- Keeps dust in a robot cleaner's bin when the fan stops, and lets the air in when it runs.
- Datum: robot's centre on the floor, x right, y forward, z up, in mm.
- It lies on the bin's floor, a flat face at z 43.4, over an opening 84 x 16 with R4 corners, centred at (0, -9).
- Air comes up through the opening. The fan can draw 13 kPa.
- In front, the radius at the foot of the bin's wall begins at y 4.9.
- The bin's lid reaches down to z 65 above it.
- No spring or drive. It must open to about 60 degrees and close by itself, thousands of times, in dust and hair.
- Yearly need: 300,000.

A hinged plate would need a pin, which hair would jam. A sheet of rubber can be its own hinge, so the flap is one die-cut piece, 0.5 mm thick, stuck down along its front edge.

It measures 88 x 23.8 mm, with 3 mm corners. It laps the opening by 2 mm at both ends and at the rear. In front it runs on to y 4.8, just short of the wall's radius, so it lies flat. The strip from y 0 forward takes the glue, and the rubber bends along that line.

The free part weighs about 88 × 19 × 0.5 × 0.0012 = 1 g. Over the opening's 1,330 mm² that is some 7 Pa, so a small part of the fan's suction lifts it, and its weight lays it shut again. At 60 degrees its edge stands at about z 60, clear of the lid.

The model, in build123d:

```python
"""Inlet flap. It is stuck down along its front edge; the air lifts the rest, and it lies shut again when the fan stops."""

from build123d import *

DRAFT = 0.6
SMALL_BLEND = 0.8
BIN_FRONT = 7.4
BIN_WALL = 1.4
FLAP_T = 0.5
FLAP_LAP = 2
BAY_TOP = 40.8
THROAT = (-9, 84, 16)


def polygon(points):
    """A face through (x, y) or (x, y, corner radius)."""
    area = sum(a[0] * b[1] - a[1] * b[0] for a, b in zip(points, [*points[1:], points[0]]))
    face = Face(Wire.make_polygon([p[:2] for p in (points if area > 0 else points[::-1])]))
    for x, y, r in (p for p in points if len(p) > 2 and p[2]):
        face = face.fillet_2d(r, [face.vertices().sort_by_distance((x, y, 0))[0]])
    return face


def rect(x0, x1, y0, y1, r=0):
    return polygon([(x0, y0, r), (x1, y0, r), (x1, y1, r), (x0, y1, r)])


def prisms(outline, start, end, draft=DRAFT, on=Plane.XY, r=0):
    """Solids that have the outline at start and narrow toward end by the draft; r rounds their edges at end."""
    way, solids = on.z_dir * (end - start), []
    for face in [f for o in (outline if isinstance(outline, list) else [outline]) for f in o.faces()]:
        solid = Solid.extrude(on.offset(start) * face, way)
        walls = [f for f in solid.faces() if abs(f.normal_at().dot(on.z_dir)) < 0.5]
        solid = solid.draft(walls, Plane(on.offset(start).origin, z_dir=way), draft) if draft else solid
        solids.append(solid.fillet(r, solid.faces().sort_by(Axis(on.origin, way))[-1].edges()) if r else solid)
    return solids


def grow(outline, start, end, draft=DRAFT, on=Plane.XY, r=0):
    """Extrudes a wall, rib or boss, narrowing from start to end."""
    add(prisms(outline, start, end, draft, on, r))


BIN_RAISED = BAY_TOP + 1.2

y, length, width = THROAT
floor = BIN_RAISED + BIN_WALL
with BuildPart() as flap:
    grow(rect(-length / 2 - FLAP_LAP, length / 2 + FLAP_LAP, y - width / 2 - FLAP_LAP, BIN_FRONT - BIN_WALL - SMALL_BLEND - 0.4, 3), floor, floor + FLAP_T, 0)

result = flap.part
```
